The right-hand side wall of a quadcopter's camera cage joins the bottom and top plates, 30 mm apart, and holds one side of the nose camera.

Datum: x outward from the wall's inner face, y forward from the frame's centre, z up from the bottom plate.

- M3 screws at x = 3: from below at y = 82.5 (5.5 mm deep) and 109.5 (4.5 mm); from above at y = 82.5 and 100 (4.6 mm).
- The camera hangs in a silicone insert centred on y = 102, z = 14. Its hexagonal plug is 16.4 mm across flats, 6 mm long, with one corner leaning 20° back from upright. It must not turn, and the camera's screws are reached from outside.
- A cover stands outside x = 7, behind y = 80.6.
- The camera's view ahead should stay open.

A crash puts 50 N rearward on this wall, acting at z = 43.7. Outdoors, wet. 2,000 a year.

Four M3 threads into the edges of a thin wall call for metal: aluminium 6061-T6, milled from flat bar, tapped and anodised. At 6 mm thick it leaves 1.5 mm on either side of each thread, below the 1 mm chamfer of the outer edges, and stays 1 mm clear of the cover.

The crash load tips the wall backward. The lower screws are 27 mm apart, so the front one pulls with about 50 × 43.7 / 27 = 81 N, little for an M3 thread.

The seat is a hexagon right through the wall, 16 mm across flats, so the insert is squeezed by 0.4 mm and cannot turn. Its corners are 1.6 mm for a 3 mm cutter, and its mouth has a 0.3 mm lead-in. Only about 7.5 mm of metal lies above it, so the upper front thread runs through into the seat. The other holes are blind, with 6.3 mm of thread below and 7 mm above.

A 2 mm bevel on the inner front edge opens the view. A window behind the seat saves weight.

The model, in CadQuery:

```python
"""Right cheek. Its inner face is X = 0."""

import math
import cadquery as cq

ARM_T = 5
MIDDLE_T = 2
BAY_H = 23  # clear height over the stack
TAIL_H = ARM_T + MIDDLE_T + BAY_H  # clear height at nose and tail
M3 = 3
M3_PITCH = 0.5
M3_CORE = 2.5
LEAD_IN = 0.3
NOSE_REAR_Y = 82.5
NOSE_FRONT_Y = 100
LIP_SCREW_Y = 109.5
CAMERA_Y, CAMERA_H, CAMERA_TILT = 102, 14, 40
CHEEK_T, CHEEK_CHAMFER, CHEEK_BEVEL = 6, 1, 2
CHEEK_EDGE = [(78.5, 0), (113.5, 0), (116, 4), (116, 18), (112, 26), (105, TAIL_H), (78.5, TAIL_H), (78.5, 22), (80.5, 19), (80.5, 11), (78.5, 8)]
CHEEK_WINDOW = [(83.5, 11), (88.8, 8.5), (88.8, 21.5), (83.5, 19)]
CHEEK_R = 1.6
CHEEK_TOP_THREAD, CHEEK_BOTTOM_THREAD, THREAD_RUNOUT = 7, 6.3, 0.8
SEAT_FLATS = 16


def hexagon(flats, turn=0):
    radius = flats / math.sqrt(3)
    angles = [math.radians(turn + 60 * k) for k in range(6)]
    return [(radius * math.cos(a), radius * math.sin(a)) for a in angles]


def cheek_holes():
    """The tapped holes in a cheek's edges: y, z, the way in, and the length of thread. The upper front one runs through into the seat."""
    through = TAIL_H - CAMERA_H - SEAT_FLATS / 2 + 2 * M3_PITCH
    return [(NOSE_REAR_Y, TAIL_H, -1, CHEEK_TOP_THREAD), (NOSE_FRONT_Y, TAIL_H, -1, through), *((y, 0, 1, CHEEK_BOTTOM_THREAD) for y in (NOSE_REAR_Y, LIP_SCREW_Y))]


part = (
    cq.Workplane("YZ")
    .polyline(CHEEK_EDGE)
    .close()
    .extrude(CHEEK_T)
    .edges("|X")
    .fillet(CHEEK_R)
    .faces(">X")
    .edges()
    .chamfer(CHEEK_CHAMFER)
)
window = cq.Workplane("YZ").polyline(CHEEK_WINDOW).close().extrude(CHEEK_T).edges("|X").fillet(CHEEK_R)
part = part.cut(window)

# The bevel opens the camera's view
front = max(y for y, _ in CHEEK_EDGE)
bevel = cq.Workplane("XY").polyline([(0, front - CHEEK_BEVEL), (CHEEK_BEVEL, front), (0, front)]).close().extrude(TAIL_H)
part = part.cut(bevel)

# The seat keys the damper, and is turned by half the tilt, so that one damper serves both sides
seat = (
    cq.Workplane("YZ", origin=(0, CAMERA_Y, CAMERA_H))
    .polyline(hexagon(SEAT_FLATS, 90 + CAMERA_TILT / 2))
    .close()
    .extrude(CHEEK_T)
    .edges("|X")
    .fillet(CHEEK_R)
)
reach = 0.6 * SEAT_FLATS
mouth = cq.selectors.BoxSelector(
    (-LEAD_IN, CAMERA_Y - reach, CAMERA_H - reach),
    (LEAD_IN, CAMERA_Y + reach, CAMERA_H + reach),
)
part = part.cut(seat).edges(mouth).chamfer(LEAD_IN)

for y, z, way, thread in cheek_holes():
    entry = cq.Workplane("XY", origin=(CHEEK_T / 2, y, z))
    part = part.cut(entry.circle(M3 / 2).extrude(way * thread))
    part = part.cut(entry.circle(M3_CORE / 2).extrude(way * (thread + THREAD_RUNOUT)))

result = part
```
